Our load port's door moves in and out on two shafts, and a ball screw lifts the whole unit. One housing has to hold the shafts' bushings, the screw's nut and the door's air cylinder. Distances run forward from the saddle plate behind it, x from the centre line, z from the shafts' axis.

Shafts of 20 mm lie at x ±35. Each runs in two bushings, 32 x 42 mm, end to end; the saddle takes the last 10 mm and shuts them in. The saddle has M5 holes at (±50, ±18) and 4 mm dowels, 6 mm proud, at (-14, -15) and (14, 15). The vertical screw is 34 mm forward on the centre line. Its nut, 28 mm across, enters from below; its flange seats at z -24, with M5 holes at ±13.4 both ways. The cylinder's base is at z 24, with M4 holes at x -19, 19 forward, and x -49, 64 forward. Three cable tie mounts for the cylinder's tubes and wires sit on the housing's front face, each on an M3 screw, at (50, -17), (0, -17) and (-53, 11).

The screw lifts with 267 N. The cylinder pushes 154 N at z 37.5, and a stuck door resists at z 356.5. Annual quantity: 300.

Shafts, lift screw and air cylinder meet here and have to stay aligned, so the housing is one block, 116 x 76 x 48 mm, milled from 6061-T6 aluminium.

Both bushing bores are cut from the rear face, so one clamping can make them parallel. They are 74.1 mm deep: 84 mm of bushings less the 10 that stand in the saddle, plus 0.1 of play. At the front 1.9 mm of wall with a 22 mm hole stops the bushings.

The nut's bore runs vertically between the shafts, so the screw lifts midway between them and does not tip the unit sideways. It leaves 4.9 mm of metal to each bushing bore.

A stuck door bends each shaft with 154 x 0.319 / 2 = 24.6 N m. Over bushing centres 42 mm apart that is about 585 N a bushing, or at most 0.6 MPa on its seat. The 8 mm of metal above and below the bores is ample for this, and the cylinder's threads fit beside the bores.

The part in CadQuery (millimetres):

```python
"""Slide housing."""

import cadquery as cq


def both(size, about=0):
    return (about - size, about + size)


def grid(us, vs):
    return [(u, v) for u in us for v in vs]


PITCH = {2: 0.4, 3: 0.5, 4: 0.7, 5: 0.8, 6: 1, 8: 1.25, 10: 1.5}
SLIP = 0.02
LEAD_IN = 0.5
RAIL_SEAT = 1
DOWEL_D = 4
DOWEL_PROUD = 6
LIFT_GUIDE_HEIGHT = 28
DOOR_CYLINDER_LENGTH = 81
DOOR_CYLINDER_HOLE_OFFSET = 15
CYLINDER_HOLE_AT = 18
PLATE_T = 12
SADDLE_T = 12
LIFT_RAIL_Y = RAIL_SEAT - PLATE_T
SADDLE_Y = LIFT_RAIL_Y - LIFT_GUIDE_HEIGHT - SADDLE_T
HOUSING_W, HOUSING_L, HOUSING_H = 116, 76, 48
# Points on the back face are (z, x)
HOUSING_SCREWS, HOUSING_DOWELS = grid(both(18), both(50)), [(-15, -14), (15, 14)]
SHAFTS = grid([0], both(35))
BUSHING_D = 32
BUSHING_L = 42
SHAFT_WAY = 22
BUSHING_PROUD = 10
PUSH_X = -34
SCREW_Y = -85
NUT_WAY = 28.2
NUT_HOLES = grid(both(13.4), both(13.4))


def drilled(body, face, points, d, depth):
    return body.copyWorkplane(face).pushPoints(points).hole(d, depth)


def tapped(body, face, points, d, depth):
    """Blind threads; the core hole runs two pitches deeper."""
    body = drilled(body, face, points, d, depth)
    return drilled(body, face, points, round(d - PITCH[d], 1), depth + 2 * PITCH[d])


def reamed(body, face, points, d, depth):
    """Blind seats; the drill runs 0.5 deeper than the reamer."""
    body = drilled(body, face, points, d, depth)
    return drilled(body, face, points, round(d - 0.2, 1), depth + 0.5)


def bored(body, face, points, d, depth):
    """Seats of bearings, bushes and shafts, with a lead-in."""
    return body.copyWorkplane(face).pushPoints(points).cskHole(d, d + 2 * LEAD_IN, 90, depth)


NUT_SEAT = cq.Workplane(cq.Plane((0, SCREW_Y - SADDLE_Y, -HOUSING_H / 2), (1, 0, 0), (0, 0, -1)))
DOOR_CYLINDER_SEAT = cq.Workplane(cq.Plane((PUSH_X, -1, HOUSING_H / 2), (0, 1, 0), (0, 0, 1)))
DOOR_CYLINDER_HOLES = [
    (-CYLINDER_HOLE_AT, -DOOR_CYLINDER_HOLE_OFFSET),
    (CYLINDER_HOLE_AT - DOOR_CYLINDER_LENGTH, DOOR_CYLINDER_HOLE_OFFSET),
]
HOUSING_MOUNTS = grid([50, 0], [-17]) + [(-53, 11)]

back = cq.Workplane("ZX")
front = cq.Workplane("XZ", origin=(0, -HOUSING_L, 0))

part = cq.Workplane("XY").box(HOUSING_W, HOUSING_L, HOUSING_H).translate((0, -HOUSING_L / 2, 0))
part = bored(part, back, SHAFTS, BUSHING_D, 2 * BUSHING_L - BUSHING_PROUD + 0.1)
part = drilled(part, back, SHAFTS, SHAFT_WAY, None)
part = drilled(part, NUT_SEAT, [(0, 0)], NUT_WAY, None)
part = tapped(part, NUT_SEAT, NUT_HOLES, 5, 12)
part = tapped(part, back, HOUSING_SCREWS, 5, 12)
part = reamed(part, back, HOUSING_DOWELS, DOWEL_D + SLIP, DOWEL_PROUD + 1)
part = tapped(part, front, HOUSING_MOUNTS, 3, 6)
part = tapped(part, DOOR_CYLINDER_SEAT, DOOR_CYLINDER_HOLES, 4, 9.5)

result = part
```
